Twelve magnets turn round the stator of a small brushless motor. Behind them a ring must close the magnetic circuit and hold them against centrifugal force. Heights are in mm, downward from the flange of the cap that carries the ring.

- The cap's spigot is 12.26 across and 1.1 long; its flange is 13.5 across.
- The magnets' outer faces lie on a radius of 6.13, from 1.1 to 4.7 down. Each covers 25 of 30 degrees, with alternating poles.
- The field in the air gap is about 1.0 T, at a mean radius of 5.6.
- Fixed parts begin 6.0 down.
- The speed reaches 59,000 rpm unloaded. The magnets weigh 0.37 g together.
- Mass at this radius slows throttle response, so no more than the flux needs.
- Outdoor use in the dry, with damp grass now and then.
- Quantity: 20,000 a year.

Flux decides the wall. Half of each magnet's flux turns each way: 1.0 T over about 1.25 mm of arc and 3.6 mm of height, through a wall 0.6 mm thick and 4.7 mm high, gives about 1.6 T. Mild steel still carries that below its knee, so the ring is S235, and 0.6 mm also brings it flush with the 13.5 mm flange.

The 12.3 mm bore leaves 0.02 mm all round the spigot for glue. The ring ends level with the magnets, since steel beyond them would only add mass. At 59,000 rpm the ring and magnets together cause a hoop stress of about 17 MPa, which is small.

It is turned, bored and parted off from tube in one set-up, so bore and outside run true to each other. A lead-in of 0.3 × 0.1 mm helps the spigot in, the outer edges are broken by 0.1 mm, and the outside is painted against rust.

CAD program (FreeCAD, mm):

```python
"""Rotor yoke. Here z runs upward from the face that the motor stands on; the cap's flange, the brief's datum, is at z = 8.3."""

import FreeCAD as App
import Part
from FreeCAD import Vector

LEAD_IN = 0.3
LEAD_IN_W = 0.1
EDGE_BREAK = 0.1
BELL_D, YOKE_Z, YOKE_TOP = 13.5, 3.6, 8.3
YOKE_T = 0.6  # carries the magnets' flux below the knee of mild steel
YOKE_BORE = BELL_D - 2 * YOKE_T

profile = Part.makePolygon([
    Vector(YOKE_BORE / 2, 0, YOKE_Z),
    Vector(BELL_D / 2 - EDGE_BREAK, 0, YOKE_Z),
    Vector(BELL_D / 2, 0, YOKE_Z + EDGE_BREAK),
    Vector(BELL_D / 2, 0, YOKE_TOP - EDGE_BREAK),
    Vector(BELL_D / 2 - EDGE_BREAK, 0, YOKE_TOP),
    Vector(YOKE_BORE / 2 + LEAD_IN_W, 0, YOKE_TOP),
    Vector(YOKE_BORE / 2, 0, YOKE_TOP - LEAD_IN),
    Vector(YOKE_BORE / 2, 0, YOKE_Z),
])
yoke = Part.Face(profile).revolve(Vector(0, 0, 0), Vector(0, 0, 1), 360)

result = yoke
Part.show(result)
```
